- Carries both jaws and both levers of a gripper and shuts the cylinder's plug in. Datum: centre of its seat on the body, z = 0, z up, x along the jaw travel.
- Jaws: feet 12 mm thick, with side grooves from z = -22.3 to -19.0 and a 7 mm web between. Each foot spans x = 0 to 19.2 closed and 6.5 to 25.7 open; top at z = -14.2.
- Levers: 5 mm thick, on 6 mm pins 16 mm long, along y at x = ±12.5, z = -6.2. They reach out to x = ±17.3, and to ±18.3 at the jaws.
- Rod: 8 mm, on the axis, down to z = -8.0 closed and -14.5 open. It is fitted sideways, from the front, with the jaws closed.
- Body tongues: 35 mm wide, 11 mm long, 19.4 mm apart. Two 3 mm lock pins pass through them and the levers' hollow pins, and hold the head on the body.
- A 15 mm washer in the plug needs backing at z = 0.
- Cover: 54.2 mm long inside; it needs a hold near z = -7.5.
- Each jaw: 6 N m or 150 N downwards. Greased, some dust.
- 5,000 a year.

The jaws slide in dust under 6 N m, so the running faces must be hard. I cast the head in 42CrMo4, because its channel, recesses and window would waste much bar, then mill the fits and induction harden and grind the lips.

The lips are 3.27 mm high and 7.03 mm apart, which gives the jaws 0.03 mm of play. A sideways moment loads each with 600 N, 2.5 mm from its root: about 44 MPa over the foot's 19.2 mm. The head is 52.4 mm long, so an open foot stays on them.

A window 5.3 mm wide takes the levers. Its straight sides reach 17.85 mm from the middle, past the levers' 17.3. The rod's well is 9 mm square and open to the front, and the seat face round it backs the washer. The pin holes are 0.01 mm tight. Milled ledges, 54 mm across, centre the cover and give it an edge to catch.

The model, in FreeCAD:

```python
"""Guide head."""

import math

import FreeCAD as App
import Part
from FreeCAD import Vector

HEIGHT = 102.5
BODY_L = 50.5
EDGE = 0.3
SHOULDER = HEIGHT - BODY_L
PIVOT_X = 12.5
PIVOT_Z = -6.2
PIN_D = 6
PIN_PRESS = 0.01
TONGUE_GAP = 19.4
LEAD = 0.5
RUN = 0.03  # play of ground running fits
RAIL_Z = 29.7
RAIL_H = 3.3
WEB_T = 7
HEAD_L, HEAD_T, HEAD_NECK_L, SHELF_Z = 52.4, 22, 47, -7
LEDGE_L, LEDGE_W, LEDGE_Z = 54, 2, -7.5  # milled ledges centre the cap and take its barbs
LIP_Z = RAIL_Z + RUN / 2 - SHOULDER
LIP_H, LIP_GAP = RAIL_H - RUN, WEB_T + RUN
CHANNEL_W, CHANNEL_Z, CHANNEL_R, CAST_R = 15, -11.5, 3.5, 0.8
RECESS_L, RECESS_H, RECESS_R, HEAD_FIT = 37, 11.5, 3.5, 0.1  # seats for the tongues
WINDOW_L, WINDOW_W = 41, 5.3  # for the levers, which swing between its straight sides and stay short of its round ends
WELL_W, WELL_R = 9, 1.5  # for the rod; the seat face round it backs the seal's washer
WAY_DEPTH = 8.7  # the well is open to the front, and the rod slides in there onto the levers' tips
SIDES = (1, -1)
PIVOTS = [(side * PIVOT_X, PIVOT_Z) for side in SIDES]
X, Y, Z = Vector(1, 0, 0), Vector(0, 1, 0), Vector(0, 0, 1)


def outline(right, across, up, origin=Vector(0, 0, 0)):
    """A symmetric face; right holds the corners of its right half as (across, up, corner radius)."""
    corners = [*right, *[(-u, v, r) for u, v, r in reversed(right)]]
    points = [origin + across * u + up * v for u, v, r in corners]
    bends = []
    for i, p in enumerate(points):
        r = corners[i][2]
        if not r:
            bends.append((p, p, p))
            continue
        back = (points[i - 1] - p).normalize()
        ahead = (points[(i + 1) % len(points)] - p).normalize()
        half = back.getAngle(ahead) / 2
        reach = r / math.tan(half)
        middle = p + (back + ahead).normalize() * (r / math.sin(half) - r)
        bends.append((p + back * reach, middle, p + ahead * reach))
    edges = []
    for i, (start, middle, end) in enumerate(bends):
        edges.append(Part.LineSegment(bends[i - 1][2], start).toShape())
        if corners[i][2]:
            edges.append(Part.Arc(start, middle, end).toShape())
    return Part.Face(Part.Wire(edges))


def slot(length, width, z=0.0):
    """The wire of a slot along X, with its overall length."""
    r = width / 2
    x = length / 2 - r
    return Part.Wire([
        Part.LineSegment(Vector(-x, -r, z), Vector(x, -r, z)).toShape(),
        Part.Arc(Vector(x, -r, z), Vector(x + r, 0, z), Vector(x, r, z)).toShape(),
        Part.LineSegment(Vector(x, r, z), Vector(-x, r, z)).toShape(),
        Part.Arc(Vector(-x, r, z), Vector(-x - r, 0, z), Vector(-x, -r, z)).toShape(),
    ])


def channel_section():
    """The way for the jaws' feet, between and behind the two lips."""
    tip, low, high = LIP_GAP / 2, LIP_Z, LIP_Z + LIP_H
    right = [(tip + LEAD, low, 0), (tip, low + LEAD, 0), (tip, high - LEAD, 0), (tip + LEAD, high, 0),
             (CHANNEL_W / 2, high, CAST_R), (CHANNEL_W / 2, CHANNEL_Z, CHANNEL_R)]
    return outline(right, Y, Z, X * -HEAD_L)


def head_blank():
    """The guide head without its holes."""
    step = (LEDGE_L - HEAD_L) / 2
    right = [(HEAD_L / 2 - LEAD, LIP_Z, 0), (HEAD_L / 2, LIP_Z + LEAD, 0),
             (HEAD_L / 2, -RECESS_H - step, 0), (LEDGE_L / 2, -RECESS_H, 0),
             (LEDGE_L / 2, SHELF_Z, 0), (HEAD_NECK_L / 2, SHELF_Z, CAST_R), (HEAD_NECK_L / 2, 0, 0)]
    front = outline(right, X, Z, Y * (-HEAD_T / 2)).extrude(Y * HEAD_T)
    right = [(HEAD_T / 2 - LEAD, LIP_Z, 0), (HEAD_T / 2, LIP_Z + LEAD, 0), (HEAD_T / 2, 0, 0)]
    end = outline(right, Y, Z, X * -HEAD_L).extrude(X * (2 * HEAD_L))
    head = front.common(end)
    head = head.cut(channel_section().extrude(X * (2 * HEAD_L)))
    for side in SIDES:
        right = [(LIP_GAP / 2 + CAST_R, HEAD_L / 2, 0), (LIP_GAP / 2, HEAD_L / 2 - CAST_R, 0)]
        lead_in = outline(right, Y, X * side, Z * (LIP_Z - LIP_H / 2))
        head = head.cut(lead_in.extrude(Z * (2 * LIP_H)))

    # Seats for the body's tongues
    for side in SIDES:
        right = [(RECESS_L / 2, -RECESS_H, RECESS_R), (RECESS_L / 2, RECESS_H, RECESS_R)]
        seat = outline(right, X, Z, Y * (side * (TONGUE_GAP - HEAD_FIT) / 2))
        head = head.cut(seat.extrude(Y * (side * HEAD_T)))

    # The window for the levers, the well for the rod, and the rod's way in
    down = Z * (CHANNEL_Z - CHANNEL_R)
    head = head.cut(Part.Face(slot(WINDOW_L, WINDOW_W)).extrude(down))
    right = [(WELL_W / 2, -WELL_W / 2, WELL_R), (WELL_W / 2, WELL_W / 2, WELL_R)]
    head = head.cut(outline(right, X, Y).extrude(down))
    right = [(WELL_W / 2, -WAY_DEPTH, CAST_R), (WELL_W / 2, WAY_DEPTH, CAST_R)]
    head = head.cut(outline(right, X, Z).extrude(Y * -HEAD_T))
    return head.removeSplitter()


head = head_blank()
for side in SIDES:
    corner = Vector(side * LEDGE_L / 2 - LEDGE_W, -HEAD_T / 2, LEDGE_Z)
    head = head.cut(Part.makeBox(2 * LEDGE_W, HEAD_T, -LEDGE_Z, corner))
head = head.cut(Part.makeLoft([slot(WINDOW_L, WINDOW_W, -LEAD), slot(WINDOW_L + 2 * LEAD, WINDOW_W + 2 * LEAD)], True, True))

hole = PIN_D - PIN_PRESS
sink = PIN_D + 2 * EDGE
mouth = (TONGUE_GAP - HEAD_FIT) / 2
for x, z in PIVOTS:
    head = head.cut(Part.makeCylinder(hole / 2, 2 * mouth, Vector(x, -mouth, z), Y))
    for side in SIDES:
        head = head.cut(Part.makeCone(sink / 2, hole / 2, (sink - hole) / 2, Vector(x, side * mouth, z), Y * -side))

result = head.removeSplitter()
Part.show(result)
```
